- The top of a bench instrument, 340 wide and 315 deep, on which solvent bottles stand: 10 kg in all, the largest 1 L. They must not slide off, and drips must not run down the cabinet.
- Datum: underside, front edge, middle. Four posts with M4 threads stand at ±160.9, depths 11.35 and 303.65.
- The underside also rests on side walls 306.7 apart, on a cross wall at depth 135 and on the rear panel at 313.5.
- The screen's frame hooks over the front edge with a lip 157 wide, 15 deep and 9 thick, whose top is 18 above the underside and flush with the roof.
- Through that lip hang a USB lead at -48 and a 5 mm stylus, 70 long, at 52, both at depth 7.5. The frame must pull off forward with its lead attached.
- Organic solvents; 5 to 40 °C. 150 a year.

HDPE resists most solvents that will drip on it, and an 18 mm plate can be routed in one set-up with everything cut from above.

A recess of 300 x 273 mm, 14 mm deep, keeps bottles from sliding off and holds drips. Its corners have a 7 mm radius, for a stout cutter. The floor is 4 mm thick. Over the 177 mm from cross wall to rear panel, a simple strip of it sags about 3 mm under its share of 10 kg. HDPE creeps as well, so this needs a load test.

At the posts, 6.5 mm holes with an 8 mm counterbore take headed steel sleeves. The screws then clamp steel, and the joint stays tight when the plastic creeps.

A notch 9.3 mm deep takes the lip. The USB lead has a slot 12 mm wide, open to the front, so the lead slides out with the screen. The stylus is lifted out first, so it needs only a 6 mm hole. The top edge is rounded to 3 mm.

The part in build123d (millimetres):

```python
"""Roof."""

from build123d import *

PANEL_T = 1.21
FRAME_T = 1.52
LIMITER_D = 6.5
LIMITER_HEAD_T = 1
WIDTH, DEPTH, HEIGHT = 340, 315, 450
ROOF_Z = 432
POCKET_R = 7
POST, POST_INSET = 12.7, 5
PANEL_X = WIDTH / 2 - FRAME_T  # outer face of a side panel
POST_X = PANEL_X - PANEL_T - POST / 2
POST_YS = (POST_INSET + POST / 2, DEPTH - POST_INSET - POST / 2)
POSTS = [(side * POST_X, y) for side in (-1, 1) for y in POST_YS]
ROOF_T, ROOF_EDGE_R = HEIGHT - ROOF_Z, 3
ROOF_PLAN = ((-WIDTH / 2, WIDTH / 2), (0, DEPTH), 5)
RECESS_W = 300
RECESS_YS = (19, 292)
RECESS_DEPTH = 14
PLUG_D = 8
ROOF_SCREW_SINK = 8
BEZEL_W = 157
LIP_DEPTH, LIP_T = 15, 9
NOTCH, NOTCH_DEPTH = ((-BEZEL_W / 2 - 1.5, BEZEL_W / 2 + 1.5), (-10, LIP_DEPTH + 1), 3.5), LIP_T + 0.3  # in the roof, for the lip
USB_X = -48
STYLUS_X = 52
LIP_Y = 7.5
USB_SLOT = ((USB_X - 6, USB_X + 6), (-10, LIP_Y + 5), 3.5)  # in the roof, open to the front, so that the lead slides in with the bezel
UP = (0, 0, 1)
RIGHT = (1, 0, 0)
BACK = (0, 1, 0)
HANGING = (Align.CENTER, Align.CENTER, Align.MAX)


def spot(point, out=UP, along=None):
    """A place whose z axis points along out."""
    return Location(Plane(point, x_dir=along or (BACK if out[0] else RIGHT), z_dir=out))


def about(size):
    return -size / 2, size / 2


def rounded(xs, ys, r, plane=Plane.XY):
    with BuildSketch(plane) as outline:
        with Locations((sum(xs) / 2, sum(ys) / 2)):
            RectangleRounded(xs[1] - xs[0], ys[1] - ys[0], r)
    return outline.sketch


def holes(points, out, d, depth, tip=False, lead=0.0):
    """Holes in a face that looks along out; tip leaves the drill's point, lead is a chamfer at the mouth."""
    with Locations(*[spot(p, out) for p in points]):
        Cylinder(d / 2, depth, align=HANGING, mode=Mode.SUBTRACT)
        if lead:
            Cone(d / 2, d / 2 + lead, lead, align=HANGING, mode=Mode.SUBTRACT)
        if tip:
            with Locations((0, 0, -depth)):
                Cone(0, d / 2, 0.3 * d, align=HANGING, mode=Mode.SUBTRACT)


with BuildPart() as roof:
    extrude(rounded(*ROOF_PLAN), amount=ROOF_T)
    fillet(roof.faces().sort_by(Axis.Z)[-1].edges(), ROOF_EDGE_R)
    extrude(rounded(about(RECESS_W), RECESS_YS, POCKET_R, Plane.XY.offset(ROOF_T)), amount=-RECESS_DEPTH, mode=Mode.SUBTRACT)
    extrude(rounded(*NOTCH, Plane.XY.offset(ROOF_T)), amount=-NOTCH_DEPTH, mode=Mode.SUBTRACT)
    extrude(rounded(*USB_SLOT), amount=ROOF_T, mode=Mode.SUBTRACT)
    holes([(STYLUS_X, LIP_Y, ROOF_T)], UP, 6, ROOF_T)
    holes([(x, y, ROOF_T) for x, y in POSTS], UP, LIMITER_D, ROOF_T)
    holes([(x, y, ROOF_T) for x, y in POSTS], UP, PLUG_D, ROOF_SCREW_SINK + LIMITER_HEAD_T)

result = roof.part
```
